This is the face of a dummy antenna on an exhibit, upright and turned to the visitors. Four a year.

Behind it is a flat link head of Ø30 mm, and in front a hub of Ø32 that clamps it. Both are on the antenna's axis. A Ø5.8 pilot on the hub passes through to the link, and so do three M3 screws, evenly spaced on an 11 mm radius with one straight up.

The antenna stands on a boom whose axis is 23 mm lower. The boom's Ø36 foot flange begins 169 mm behind this part. Someone 2.5 m in front, with eyes 0.9 m higher, shouldn't see that flange.

The rim may be knocked with 20 N from the front, and must not stay bent. Hands will touch the edge.

What has to be hidden sets the least size. The top of the foot flange is 5 mm below the axis. From there the line of sight rises 905 mm over 2,669 mm to the eye, which is 57 mm over the first 169 mm, so the part must reach at least 52 mm up. I make it a plain disc of Ø146, whose 73 mm radius also covers taller visitors.

It is flat 6061-T6, 2 mm thick. A 20 N knock on the rim acts 58 mm outside the link head behind it and bends it with 1,160 N mm. Even if only a strip as wide as that head resisted, its modulus of 20 mm³ would give 58 MPa, far below yield.

The centre hole is 6 mm for the pilot, and three 3.4 mm holes take the screws, so the disc can't turn. Everything is a through cut, so one laser pass makes the outline and the holes. It leaves the rim's edges sharp, and hands will touch them, so both are rounded to a radius of 0.5 mm before the disc is anodised. Anodising gives a surface that can be wiped.

The part in build123d (millimetres):

```python
"""Large disc, drawn lying flat: +Y is up when it is mounted."""

import math
from build123d import *

DISC_T = 2
LARGE_DISC_D = 146
RIM_R = 0.5  # hands touch the rim; rounded after the laser, before anodising
FEED_PILOT = (6, 7)
FEED_SCREW_R = 11
CLEAR = {3: 3.4, 4: 4.5, 5: 5.5, 6: 6.6, 8: 9}


def polar(radius, angle):
    return radius * math.cos(math.radians(angle)), radius * math.sin(math.radians(angle))


def ring_of(radius, count, start=0):
    return [polar(radius, start + 360 * k / count) for k in range(count)]


def pierce(holes):
    """Cuts (x, y, diameter) holes from the sketch that is being drawn."""
    for d in {hole[2] for hole in holes}:
        with Locations(*[hole[:2] for hole in holes if hole[2] == d]):
            Circle(d / 2, mode=Mode.SUBTRACT)


FEED_SCREWS = ring_of(FEED_SCREW_R, 3, 90)

with BuildPart() as part:
    with BuildSketch():
        Circle(LARGE_DISC_D / 2)
        pierce([(0, 0, FEED_PILOT[0]), *[(*p, CLEAR[3]) for p in FEED_SCREWS]])
    extrude(amount=DISC_T)
    fillet(part.edges().group_by(SortBy.LENGTH)[-1], RIM_R)  # the rim's two edges are the longest

result = part.part
```
